The upper housing of a bench reagent dispenser covers drives standing over mains parts; 500 a year for six years. In mm: x middle, y front, z bench.

- Lower housing: top z 80, with a kerb to z 82.5 inside x -149 to 155, y 146.4 to 315. M3 nuts inside the walls at z 90, x/y ±166/172, ±45/321.
- Through the front pass the lift arm and cable (x -94 to -50, z 103 to 193) and plate carrier (x -42 to 149, below z 93), all fitted first.
- Cover: x -128.5 to -13, z 191 to 207, slides 114 back. Its guides hang at x -134.5, z 198 and x -7, z 205, both y 200 and 285. Its rear can push up with 29 N.
- Key panel 99x157, 1.25 thick, facing the user; display 82x66x5 behind it, 28.5 above centre. The panel's plug is at its back, 70 below centre; the display's cable leaves from the middle of its back.

Shelf at z 250. All 11 kg may be lifted by it.

The lift arm and the carrier are in place before the hood, so both front openings run out through its lower edge and it drops over them. A post 4.5 mm wide, with a rib behind it, parts the two. The carrier's slot ends 1.5 mm above it.

I mould the hood in flame-retardant ABS V0, as mains parts lie under it, with 3 mm walls and 3° of draft. A slide forms the front openings. The four screw holes also lie across the draw, and are drilled in a jig after moulding.

The console slopes 24°. The panel then takes 157 x cos 24° = 143 mm of depth and 64 mm of height, and the crown stays at z 220. The panel lies flush in a recess whose walls stand upright, in line with the mould's draw.

Four bosses carry the guides, and two ribs 0.3 mm above the cover take its upward push. The screws enter from the sides and rear, so no screw hole faces up to spills. In lifting, the weight hangs nearer the two side screws than the rear ones. If those two took all 11 x 9.81 = 108 N, each would carry 54 N, or 54/(3 x 3) = 6 MPa on the wall.

The part in CadQuery (millimetres):

```python
"""Hood."""

import cadquery as cq
from math import radians, tan

WALL = 3
TOP = 80
KERB_H = 2.5
HOOD_W, HOOD_FRONT, HOOD_REAR, HOOD_DRAFT, HOOD_R = 338, 143, 324, 3, 7
CROWN = [(HOOD_FRONT, 215.5), (235, 220), (HOOD_REAR, 213)]
SLOPE = 24
CONSOLE = cq.Location((99.5, 224, 178.5), (1, 0, 0), SLOPE)
BAY = [(-120, 70), (-120, 137), (-130, 137), (-130, 208.5), (-9, 208.5), (-9, 199), (-47.5, 199), (-47.5, 70)]
SLOT = (-43, 156, 94.5)
HOOD_SCREW_H = 10
BRACKETS = [cq.Location((HOOD_W / 2 - WALL, 172, TOP)),
            cq.Location((WALL - HOOD_W / 2, 172, TOP), (0, 0, 1), 180),
            *(cq.Location((x, HOOD_REAR - WALL, TOP), (0, 0, 1), 90) for x in (-45, 45))]  # the rear pair
HOOD_SCREW = (cq.Location((0, 0, 0), (0, 1, 0), -HOOD_DRAFT)
              * cq.Location((WALL, 0, HOOD_SCREW_H), (0, 1, 0), 90))
KEYPAD_W = 99
KEYPAD_L = 157
KEY_BOARD_T = 0.8
SPACER_T = 0.2
FOIL = 0.254
KEY_STACK = KEY_BOARD_T + SPACER_T + FOIL
WINDOW_V = 28.5
DISPLAY = (82, 66, 5)
KEY_PLUG_V = -70
COVER_TOP = 207
GUIDE_Y = (153, 296)
GUIDE_H = 15
GUIDE_SCREW_Y = (200, 285)
LEFT_GUIDE, RIGHT_GUIDE = (-134.5, 183), (-7, 190)  # line of screws, underside


def block(x0, x1, y0, y1, z0, z1, taper=0):
    """Extrudes a rectangle from z0 to z1."""
    return (
        cq.Workplane("XY", origin=((x0 + x1) / 2, (y0 + y1) / 2, z0))
        .rect(x1 - x0, y1 - y0)
        .extrude(z1 - z0, taper=taper)
    )


def rib(x0, x1, y0, y1, z0, z1, draft=0.5):
    """A rib that widens from z0 to z1, with sharp corners."""
    growth = 2 * (z1 - z0) * tan(radians(draft))
    return (
        cq.Workplane("XY", origin=((x0 + x1) / 2, (y0 + y1) / 2, z0))
        .rect(x1 - x0, y1 - y0)
        .workplane(offset=z1 - z0)
        .rect(x1 - x0 + growth, y1 - y0 + growth)
        .loft()
    )


def peg(point, d, length, taper):
    """A round boss that runs up from the point."""
    return cq.Solid.makeCone(d / 2, d / 2 - length * tan(radians(taper)), length, cq.Vector(*point))


def hood_body(inset):
    """The hood as a solid, or with inset = WALL the room under it."""
    body = block(inset - HOOD_W / 2, HOOD_W / 2 - inset, HOOD_FRONT + inset, HOOD_REAR - inset, TOP, 230, HOOD_DRAFT)

    front, middle, rear = [(y, z - inset) for y, z in CROWN]
    crown = (
        cq.Workplane("YZ", origin=(HOOD_W, 0, 0))
        .moveTo(*front)
        .threePointArc(middle, rear)
        .lineTo(HOOD_REAR, 240)
        .lineTo(HOOD_FRONT, 240)
        .close()
        .extrude(-2 * HOOD_W)
    )

    plane = cq.Plane(
        CONSOLE
        * cq.Location((-80.5 - inset, 0, -inset))
        * cq.Location((0, 0, 0), (0, 0, 1), -5.5)
        * cq.Location((0, 0, 0), (1, 0, 0), 90)
    )
    scoop = (
        cq.Workplane(plane)
        .workplane(offset=160)
        .polyline([(0, 0), (200, 0), (200, 100), (-21, 100)])
        .close()
        .extrude(-320)
        .edges(cq.selectors.NearestToPointSelector(plane.origin.toTuple()))
        .fillet(18 + inset)
    )

    # every edge above the rim, but not the smooth ones along the scoop's round
    return (
        body.cut(crown)
        .cut(scoop)
        .edges()
        .filter(lambda e: e.Center().z > TOP + 1 and abs(e.tangentAt(0.5).dot(plane.zDir)) < 0.9999)
        .fillet(HOOD_R - inset)
    )


def console_well(w, length, v, depth, r):
    """A recess in the console whose walls stand in the line of draw."""
    run = depth * tan(radians(SLOPE))
    floor = CONSOLE * cq.Location((0, v - run / 2, -depth))
    sections = [
        cq.Sketch()
        .rect(w + draft, length + run + draft)
        .vertices()
        .fillet(r + draft / 2)
        .moved(cq.Location((0, 0, rise)) * floor)
        for rise, draft in ((0, 0), (12, 0.5))
    ]
    return cq.Workplane("XY").placeSketch(*sections).loft()


def hood_room():
    room = (
        hood_body(WALL)
        .cut(console_well(KEYPAD_W + 5, KEYPAD_L + 4, 0, WALL + 1, 5))
        .cut(console_well(DISPLAY[0] + 6, DISPLAY[1] + 6, WINDOW_V + 0.5, 8.7, 3.5))
    )
    for x, z in (LEFT_GUIDE, RIGHT_GUIDE):  # bosses for the cover's guides
        for y in GUIDE_SCREW_Y:
            seat = (x, y, z + GUIDE_H)
            room = room.cut(peg(seat, 6, 25, -0.5))
            room = room.union(peg(seat, 2.4, 213.5 - z - GUIDE_H, 0.5))
    for x in (-114, -20):  # ribs that hold the cover down
        room = room.cut(rib(x - 0.8, x + 0.8, GUIDE_Y[0] + 3, GUIDE_Y[1], COVER_TOP + 0.3, 220))
    # rib behind the post
    return room.cut(rib(SLOT[0] - 3.2, SLOT[0] - 1.2, HOOD_FRONT, HOOD_FRONT + 8, TOP + KERB_H + 1, 200))


def hood_bay():
    back = HOOD_FRONT + 12
    window = (
        cq.Workplane("XZ", origin=(0, back, 0))
        .polyline(BAY)
        .close()
        .extrude(70)
        .edges("|Y")
        .edges("<X")
        .edges(">Z")
        .fillet(10)
    )
    return window.union(block(*SLOT[:2], back - 70, back, BAY[0][1], SLOT[2]))


def hood_shell():
    return (
        hood_body(0)
        .cut(hood_room())
        .cut(hood_bay())
        .cut(console_well(KEYPAD_W + 0.6, KEYPAD_L + 0.6, 0, KEY_STACK, 3.3))
        .cut(console_well(DISPLAY[0] + 1, DISPLAY[1] + 1, WINDOW_V, KEY_STACK + DISPLAY[2], 1))
        .cut(console_well(36, 8, WINDOW_V, 9, 2))  # for the display's cable
        .cut(console_well(30, 10, KEY_PLUG_V, 5, 2))  # for the keypad's plug
    )


hood = hood_shell()
screw_hole = cq.Workplane("XY").cylinder(8, 1.7).val()
for b in BRACKETS:
    hood = hood.cut(screw_hole.moved(b * HOOD_SCREW))

result = hood
```
